A small split rim on clip-on sunglasses is closed by a screw. This part is the upper of the two lock halves, the one that the screw pulls on.

Datum: the screw's axis, with height zero at the face where the halves meet.

- Screw: M1.4 x 0.3, coming from below and reaching 1.8 mm above zero.
- The rim's outer face is flat, 1.3 mm wide, and runs parallel to the axis 1.3 mm away. The part is fixed there permanently.
- The lower half has a 1.5 mm clearance hole on the same axis. The two holes must line up without hand fitting, and the faces must meet squarely as the stop.
- Estimated pull: 50 N.
- It sits at the temple, so no sharp edges.
- Sweat; plated with the frame.
- 60,000 a year, two per product.

Lining up two tiny holes on a springy rim is the hard part, so both halves start as one block. Nickel silver profile is drilled, parted off and silver-brazed to the rim whole. It is then tapped, and a saw separates the halves, leaving their meeting faces parallel.

The profile is a 2.2 mm round with a flat-sided foot 1.3 mm wide, which reaches the rim and covers its flat for the braze. The round leaves 0.4 mm of wall outside the M1.4 thread.

This half is 1.6 mm long, which gives about five turns of thread. Taking half the thread cylinder as metal, 50 N gives a shear of 50 / (π x 1.4 x 1.6 / 2) = 14 MPa. The screw's tip shows by 0.2 mm, so the full length is used.

Tumbling rounds the outer end to 0.15 mm. The sawn face stays flat, as it is the stop.

The part in OpenSCAD (millimetres):

```openscad
// Upper barrel.

$fn = 96;

RIM_EDGE_R = 0.25;
RIM_DEPTH = 1.8;
BARREL_D = 2.2;
UPPER_L = 1.6;
BARREL_EDGE = 0.15;
BARREL_OUT = 1.3;  // from the rim's back to the screw's axis
BARREL_FOOT = RIM_DEPTH - 2 * RIM_EDGE_R;  // the braze land covers the rim's flat back
SCREW_D = 1.4;

length = UPPER_L;
bore = SCREW_D;
eps = 0.01;

// upright section, centred on x = 0, with its two top corners rounded
module rounded_top(width) {
    hull() {
        translate([-width / 2, 0])
            square([width, length - BARREL_EDGE]);
        for (side = [-1, 1])
            translate([side * (width / 2 - BARREL_EDGE), length - BARREL_EDGE])
                circle(r = BARREL_EDGE);
    }
}

module barrel() {
    rotate_extrude()
        intersection() {
            rounded_top(BARREL_D);
            square([BARREL_D, length + eps]);
        }
}

// runs from the rim's back to the screw's axis, inside the barrel
module foot() {
    intersection() {
        translate([-BARREL_OUT / 2, 0, 0])
            rotate([90, 0, 0])
                linear_extrude(height = BARREL_FOOT + 2 * eps, center = true)
                    rounded_top(BARREL_OUT);
        translate([-BARREL_OUT - eps, 0, 0])
            rotate([90, 0, 90])
                linear_extrude(height = BARREL_OUT + 2 * eps)
                    rounded_top(BARREL_FOOT);
    }
}

difference() {
    union() {
        barrel();
        foot();
    }
    translate([0, 0, -eps])
        cylinder(d = bore, h = length + 2 * eps);
}
```
